Lower half of a toy quadcopter's front arm, which also stands the aircraft on the floor. In mm: x from the fold axis toward the rotor at x 73.5, z = 0 the motor's axis.

- Close the arm from x 6.9: half width 4.4, growing to 5.3 between x 17 and 24, then a pod of radius 9.5. Joint at z -2.85 to x 13, falling to about -5 from x 19.
- 1.4 mm screws from below at x 28, (64.5, ±6.1) and (82.2, ±4.4).
- Support an 8 mm motor from x 44.1 to 64.1, on a foam pad at x 59, and let its air out.
- Hold a bush of 3.5 seat on the rotor's axis, flange seat z -2.5, 2.3 deep; the shaft ends at z -5.2.
- Continue the guard's edge: radius 9.4, centred at x 75.8.
- Reach the floor at z -40. A hard landing puts 14 N on the tip.
- 200,000 a year, left and right alike.

Cover and leg are one ABS moulding, because a separate leg would need a joint just where landings hit.

The leg tapers from 11 mm under the pod to 5.2 mm at the floor: the bending from a sideways knock is largest at its root. A solid root of 11 mm would sink and cool slowly, so it is cored from above by one hole under the bush and three beside its tube, and from below by another. A 1.5 mm web separates the two middle cores. Two of the cores beside the tube end at z -11, and below them the leg's flanks are still up to 4.3 mm thick: these set the cooling time and may show sink marks.

The third, outboard core leans with the leg's outer wall and ends at z -22 in a tip of 1.0 mm at x 77.1. Its inboard side runs from x 76.45 at the top to x 76.60 at the tip, which is 0.5° of draft, so its pin can be drawn straight up. A tip of 1.2 mm at x 77.0 would leave the same outer wall, but an undercut of 0.05 mm on the inboard side.

The cover itself is only 0.95 mm thick and would flex under the leg. Four ribs carry the load from the tube out to the rim. The screws stand on both sides of the leg, three inboard and two outboard, so the joint cannot pry open one way.

A ring inside the pod's wall centres the cover. Two cradles support the motor, and three slots beneath let its air out. The shape is symmetrical, so one mould serves both sides.

CAD program (CadQuery, mm):

```python
"""Front arm cover."""

import math
import cadquery as cq

WALL = 0.95
DRAFT = 1.0
BOSS_DRAFT = 0.6
SMALL_CLEAR = 1.6
SMALL_HEAD = 3.0
SMALL_BOSS = 3.2
FRONT = dict(level=40, length=73.5, neck=-3.8, ramp=(17, 24), step=(13, 19), belly=-5.0, screw=28)
ARM_HALF = 5.3
NECK_HALF = 4.4
ARM_RIM = -5.0
EYE_R = 6.8
POD_R = 9.5
LUG_SHIFT = 2.3
EAR_AT = (9, 6.1)
LEG_SCREW = (9.75, 27)  # radius and angle of two more screws outboard of a front leg
LEG_D, LEG_TIP, LEG_SHIFT = 11, 5.2, 1.8
MOTOR_D = 8
MOTOR_L = 20
MOTOR_FACE = 9.4
OUTLETS = (20, 25, 28)
CRADLES = [(9.4, 11), (22.3, 23.4)]  # from the rotor's axis
CROWN_HUB = (-2.0, 4.0)
BUSH_SEAT = 3.5
BUSH_L = 2.3
BUSH_FLANGE = (4.4, 0.5)


def polar(centre, r, angle):
    return centre[0] + r * math.cos(math.radians(angle)), centre[1] + r * math.sin(math.radians(angle))


def arm_line(arm, drop=0.0):
    """x, z of the joint between an arm and its cover, or of the cover's underside."""
    neck, (x0, x1) = arm["neck"] + WALL - drop, arm["step"]
    return [
        (-10, neck),
        (x0 - 0.3 * drop, neck),
        (x1 - 0.3 * drop, arm["belly"] - drop),
        (arm["length"] - 18, ARM_RIM - drop),
        (arm["length"] + 15, ARM_RIM - drop),
    ]


def level(z, x=0):
    """A horizontal workplane at height z, with its origin at x."""
    return cq.Workplane("XY", origin=(x, 0, z))


def cone(x, y, z0, d0, z1, d1):
    """An upright cone: diameter d0 at z0, d1 at z1."""
    return cq.Solid.makeCone(d0 / 2, d1 / 2, abs(z1 - z0), cq.Vector(x, y, z0), cq.Vector(0, 0, math.copysign(1, z1 - z0)))


def slanted_cone(start, end):
    """Between two level circles, each given by its x, z and diameter."""
    circles = [cq.Wire.makeCircle(d / 2, cq.Vector(x, 0, z), cq.Vector(0, 0, 1)) for x, z, d in (start, end)]
    return cq.Solid.makeLoft(circles, True)


length, floor = FRONT["length"], ARM_RIM - WALL
flange = CROWN_HUB[0] - BUSH_FLANGE[1]
screw = FRONT["belly"] + 0.2
ears = [(length - EAR_AT[0], s * EAR_AT[1]) for s in (1, -1)]
leg_screws = [polar((length, 0), LEG_SCREW[0], s * LEG_SCREW[1]) for s in (1, -1)]
side = [(EYE_R + 0.1, NECK_HALF), (FRONT["ramp"][0], NECK_HALF), (FRONT["ramp"][1], ARM_HALF), (length, ARM_HALF)]

# the plan of the arm, cut to a stepped plate
plate = (
    cq.Workplane("XZ")
    .polyline([*arm_line(FRONT), *reversed(arm_line(FRONT, WALL))])
    .close()
    .extrude(60, both=True)
)
cover = (
    level(-8)
    .polyline([*side, *[(x, -y) for x, y in reversed(side)]])
    .close()
    .extrude(10)
    .union(level(-8, length).circle(POD_R).extrude(10))
    .union(level(-8, length + LUG_SHIFT).circle(POD_R - 0.1).extrude(10))
    .union(level(-8).pushPoints(ears).circle(4.2 / 2).extrude(10))
    .intersect(plate)
)

# air outlets, pilot ring, cradles, lower bearing seat and screw cup
cover = cover.cut(level(-8).pushPoints([(length - x, 0) for x in OUTLETS]).slot2D(4.8 + 1.5, 1.5, 90).extrude(8))

ring = (
    level(ARM_RIM, length)
    .circle(POD_R - WALL - 0.08)
    .extrude(1.2, taper=BOSS_DRAFT)
    .cut(level(ARM_RIM, length).circle(POD_R - 2 * WALL - 0.08).extrude(2))
    .cut(level(ARM_RIM).pushPoints(leg_screws).circle((SMALL_BOSS + 0.3) / 2).extrude(2))
)
cover = cover.union(ring)

for near, far in CRADLES:
    cradle = (
        level(ARM_RIM - 0.1, length - (near + far) / 2)
        .rect(far - near, 2 * (ARM_HALF - WALL - 0.15))
        .extrude(-2.2 - (ARM_RIM - 0.1), taper=DRAFT)
    )
    cover = cover.union(cradle)
motor = cq.Workplane("YZ", origin=(length - MOTOR_FACE - MOTOR_L, 0, 0)).circle((MOTOR_D - 0.06) / 2).extrude(MOTOR_L)
cover = cover.cut(motor)

cover = cover.union(level(ARM_RIM, length).circle((BUSH_SEAT + 2.2) / 2).extrude(flange - ARM_RIM, taper=BOSS_DRAFT))
cover = cover.union(
    level(screw - 0.7, FRONT["screw"]).circle(SMALL_HEAD / 2 + WALL).extrude(0.7 + WALL, taper=BOSS_DRAFT)
)

cover = cover.union(slanted_cone((length + LEG_SHIFT, floor, LEG_D), (length, -FRONT["level"], LEG_TIP)))

# the leg is cored round the bearing's tube, and ribs carry its load out to the rim
cover = cover.cut(slanted_cone((length + 4.6, ARM_RIM + 0.1, 3.3), (length + 3.6, -22, 1.0)))
for s in (1, -1):
    cover = cover.cut(cone(length + 2, s * 3.35, ARM_RIM + 0.1, 2.1, -11, 1.4))
rib = level(ARM_RIM - 0.1).moveTo((2.6 + 7.7) / 2, 0).slot2D(7.7 - 2.6 + 1, 1).extrude(1.2, taper=DRAFT)
for angle in (95, 150, -150, -95):
    cover = cover.union(rib.rotate((0, 0, 0), (0, 0, 1), angle).translate((length, 0, 0)))
cover = cover.cut(cone(length, 0, flange, 3.2, -24, 2.4))
cover = cover.cut(cone(length, 0, -FRONT["level"], 2.8, -25.5, 2.3))

# bearing seat, with a lead-in at its mouth
cover = cover.cut(level(flange, length).circle(BUSH_SEAT / 2).extrude(-(BUSH_L + 0.2)))
cover = cover.cut(cone(length, 0, flange, BUSH_SEAT + 0.3, flange - 0.3, BUSH_SEAT))

# screw holes
cover = cover.cut(level(screw - 3, FRONT["screw"]).circle(SMALL_HEAD / 2).extrude(3))
cover = cover.cut(
    level(-8).pushPoints([(FRONT["screw"], 0), *ears, *leg_screws]).circle(SMALL_CLEAR / 2).extrude(8)
)

result = cover
```
